We need 1,000 a year of the pinion that drives a servo's output gear. It turns on a fixed, hardened 3 mm pin, between two loose shims whose faces are at z = 0 and z = 7.5 mm. It needs 0.1 mm of end play there.

- **Output gear:** 34 teeth, module 0.5, 20 degrees, shift -0.35, from z = 2.9 to 7.3 mm, 11.5 mm from the pin. Ratio 34:12.
- **Wheel that drives the pinion:** 2.5 mm wide, from z = 0.1 to 2.6 mm, bore ground to 5 mm H6. It must turn with the pinion without a key.

At stall the output gear sees 1.96 N m, and the pinion about 0.77 N m from its wheel. Speed is up to 290 rpm, for a few seconds at a time, in grease.

At stall the teeth carry 1.96 N m / 8.5 mm = 231 N on the 4.4 mm that meshes. With a form factor of 0.31 that is 231 / (4.4 x 0.5 x 0.31), or about 340 MPa at the root. I use 16MnCr5, turned, hobbed and case-hardened. The bore, hub and ends are ground afterwards, since they run on the pin, in the wheel and on the shims.

Twelve teeth with a shift of +0.35 fit the centres and avoid undercut. The teeth are 4.8 mm wide and overlap the output gear at both ends.

Below them a 2.6 mm hub takes the wheel, which is pressed up against the teeth. The hub is 5.03 mm h6, so the fit is 14 to 30 µm tight, and a 0.3 mm chamfer starts it straight. The hub stays just under the 5.1 mm root circle, so the teeth form the stop.

The bore is 3.04 mm. Pressing the wheel on closes it a little, and the pin still needs room for grease.

The model, in build123d:

```python
"""Third pinion."""

import math
from collections import namedtuple
from build123d import *

EDGE = 0.3
ON_BASE = (Align.CENTER, Align.CENTER, Align.MIN)
Gear = namedtuple("Gear", "module teeth shift z width")  # z: the lower end of the teeth
PRESSURE_ANGLE, SHIFT, BACKLASH = 20, 0.35, 0.02
FIRST_PINION = Gear(0.3, 16, SHIFT, 28.9, 2.3)
THIRD_PINION = Gear(0.5, 12, SHIFT, 34, 4.8)
THIRD_HUB_D = 5
THIRD_HUB_PRESS = 0.03
PIN_D = 3
PIN_PLAY = 0.04  # in the pinions' ground bores; pressing the wheel on takes up to 0.017 of it
SHIM_T = 0.2


def top_of(gear):
    return gear.z + gear.width


def tip_d(gear):
    return gear.module * (gear.teeth + 2 + 2 * gear.shift)


def polar(origin, radius, angle):
    return origin[0] + radius * math.cos(math.radians(angle)), origin[1] + radius * math.sin(math.radians(angle))


THIRD_FOOT_Z = top_of(FIRST_PINION) + SHIM_T


def gear_outline(gear):
    """Involute teeth, 2.25 modules deep; the first one points along x."""
    angle, tip = math.radians(PRESSURE_ANGLE), tip_d(gear) / 2
    pitch, root = gear.module * gear.teeth / 2, tip - 2.25 * gear.module
    base = pitch * math.cos(angle)
    thickness = gear.module * (math.pi / 2 + 2 * gear.shift * math.tan(angle)) - BACKLASH

    def half_tooth(radius):
        roll = math.acos(min(base / radius, 1))
        return math.degrees(thickness / (2 * pitch) + math.tan(angle) - angle - math.tan(roll) + roll)

    start, step = max(base, root), 360 / gear.teeth
    radii = [start + (tip - start) * (k / 4) ** 1.5 for k in range(5)]
    with BuildSketch() as plan:
        with BuildLine():
            for middle in (k * step for k in range(gear.teeth)):
                rising, falling = ([polar((0, 0), r, middle + side * half_tooth(r)) for r in radii] for side in (-1, 1))
                feet = [polar((0, 0), root, middle + a) for a in (-half_tooth(root), half_tooth(root), step - half_tooth(root))]
                Spline(rising)
                Spline(falling)
                RadiusArc(rising[-1], falling[-1], -tip)
                RadiusArc(feet[1], feet[2], -root)
                if root < base:
                    Line(feet[0], rising[0])
                    Line(feet[1], falling[0])
        make_face()
    return plan.sketch


def rims(part, z, at=None, d=None):
    """The edges at height z: the outline there, or the rims of the holes of diameter d at those places."""
    level = part.edges().filter_by_position(Axis.Z, z - 1e-4, z + 1e-4).filter_by(Plane.XY)
    if at is None:
        faces = part.faces().filter_by(Plane.XY).filter_by_position(Axis.Z, z - 1e-4, z + 1e-4)
        return [edge for face in faces for edge in face.outer_wire().edges()]
    return [e for e in level.filter_by(GeomType.CIRCLE) if abs(e.radius - d / 2) < 1e-4 and any(math.dist(p, tuple(e.arc_center)[:2]) < 1e-4 for p in at)]


gear = THIRD_PINION
hub_d = THIRD_HUB_D + THIRD_HUB_PRESS
foot_z = THIRD_FOOT_Z
lead_in = EDGE

with BuildPart() as pinion:
    Cylinder(hub_d / 2, gear.z - foot_z, align=ON_BASE)
    chamfer(rims(pinion, 0), lead_in)
    extrude(Pos(Z=gear.z - foot_z) * gear_outline(gear), gear.width)
    Hole((PIN_D + PIN_PLAY) / 2)

result = pinion.part
```
